At the centre of a rotary table, one part must hold Morse 4 centring tools and also guide the table's rotation. Depths are from the table's work face.

- Socket to ISO 296, 31.267 mm at the mouth, open right through.
- The table has a 56 mm bore, widened to 62.2 mm for the top 12.2 mm. The part must stay fixed in it and run true.
- Below the table it turns in a 55 mm iron bore, from 50 to 110 mm deep, with about 0.02 mm of play.
- An M50 × 1.5 nut, 14 mm high, sits from 113 to 127 mm deep and pulls down with up to 1 kN. Between it and the iron lies a loose thrust ring, 3 mm thick with a 55.1 mm bore, which the part must centre.
- Side load 1,250 N.
- Oil from a 6 mm press-in oiler on top must reach the running bore. A 2 mm O-ring seals the bore's lower end.
- 600 a year.

Tools wear the socket and the side load wears the journal, so the sleeve is turned from 16MnCr5, case-hardened and ground. The thread is left soft.

A 62 mm crown, 12 mm thick, sits on the table's step and takes the nut's pull. The press fit only has to centre the sleeve, so 0.01 mm is enough, and so light a fit leaves the taper true. The crown lies 0.2 mm below the work face, clear of the work.

The journal is 54.98 mm. Over about 60 mm of bore, 1,250 N gives roughly 0.4 MPa.

A 5 mm oilway runs down through the wall at 22.5 mm radius, leaving 2.5 mm of steel to the journal. A 3 mm cross hole brings the oil out near the top of the bore. The O-ring groove is 51.8 mm in diameter. A relief ends the M50 thread below the journal's shoulder.

CAD program (OpenSCAD, mm):

```openscad
// Taper sleeve. The socket's mouth is at z = 0.

$fn = 96;

EDGE = 0.5;
SET_PLAY = 0.02;
TABLE_H = 50;
LAND_Z = 85;
SLOT_EDGE = 0.8;
REGISTER = 5;

// Morse 4 socket, ISO 296
MORSE_D = 31.267;
MORSE_TAPER = 0.05194;
MORSE_L = 98;

CROWN_D = 62;
CROWN_H = 12;
CROWN_SUNK = 0.2;
TABLE_OILER_R = 22.5;
CROWN_Z = LAND_Z + TABLE_H - CROWN_SUNK;

// ground to suit; the crown takes the thrust, and so light a fit leaves the taper true
SEAT_TIGHT = 0.01;
JOURNAL_PLAY = 0.02;

SEAT_D = 56;
JOURNAL_D = 55;
THROUGH_D = 26.5;
OILWAY_D = 5;
OILWAY_Z = 79;
JOURNAL_SEAL_Z = 31;
RECESS_H = 25;
TABLE_NUT_M = 50;
TABLE_NUT_H = 14;
WASHER_H = 3;
GLAND_DEPTH = 1.6;
GLAND_W = 3;
TABLE_NUT_Z = RECESS_H - SET_PLAY - WASHER_H - TABLE_NUT_H;
RELIEF_W = 3;

eps = 0.01;

function unit(v) = v / norm(v);
function point(corner) = [corner[0] / 2, corner[1]];

// The points that a corner becomes: itself, a chamfer's two ends or, at a square corner, an arc.
function ease(before, corner, after) =
    let (p = point(corner), u = unit(point(before) - p), v = unit(point(after) - p))
    len(corner) == 2 ? [p]
    : corner[2] > 0 ? [p + corner[2] * u, p + corner[2] * v]
    : let (r = -corner[2])
      [for (a = [0:7.5:90]) p + r * (u + v) - r * (v * cos(a) + u * sin(a))];

// Half a turned section through [diameter, z] corners; a third number chamfers that corner, or rounds it if negative.
module half_section(corners) {
    n = len(corners);
    polygon([for (i = [0:n - 1])
        each ease(corners[(i + n - 1) % n], corners[i], corners[(i + 1) % n])]);
}

// A hole from a point, downwards unless turned another way.
module drill(d, depth, at, turn = [180, 0, 0]) {
    translate(at) rotate(turn) translate([0, 0, -eps])
        cylinder(d = d, h = depth + eps);
}

end = TABLE_NUT_Z - CROWN_Z;
oil = OILWAY_Z - CROWN_Z;
seal = JOURNAL_SEAL_Z - CROWN_Z;
seat = LAND_Z + REGISTER - CROWN_Z;
journal = JOURNAL_D - JOURNAL_PLAY;
tight = SEAT_D + SEAT_TIGHT;
shoulder = end + TABLE_NUT_H + 1;
gland = JOURNAL_D - 2 * GLAND_DEPTH;
relief = TABLE_NUT_M - 2;

difference() {
    rotate_extrude($fn = 192)
        half_section([
            [THROUGH_D, end],
            [TABLE_NUT_M, end, 1],
            // thread relief
            [TABLE_NUT_M, shoulder - RELIEF_W],
            [relief, shoulder - RELIEF_W],
            [relief, shoulder],
            [journal, shoulder, EDGE],
            // seal groove
            [journal, seal - GLAND_W / 2],
            [gland, seal - GLAND_W / 2],
            [gland, seal + GLAND_W / 2],
            [journal, seal + GLAND_W / 2],
            // seat and crown
            [journal, seat - 1],
            [tight, seat + 1],
            [tight, -CROWN_H, -0.6],
            [CROWN_D, -CROWN_H, 1],
            [CROWN_D, 0, SLOT_EDGE],
            // socket
            [MORSE_D, 0, EDGE],
            [MORSE_D - MORSE_TAPER * MORSE_L, -MORSE_L],
            [THROUGH_D, -MORSE_L - 1]
        ]);

    drill(6, 8.5, [TABLE_OILER_R, 0, 0]);
    drill(OILWAY_D, 2 - oil, [TABLE_OILER_R, 0, 0]);
    drill(3, JOURNAL_D, [TABLE_OILER_R, 0, oil], [0, 90, 0]);
}
```
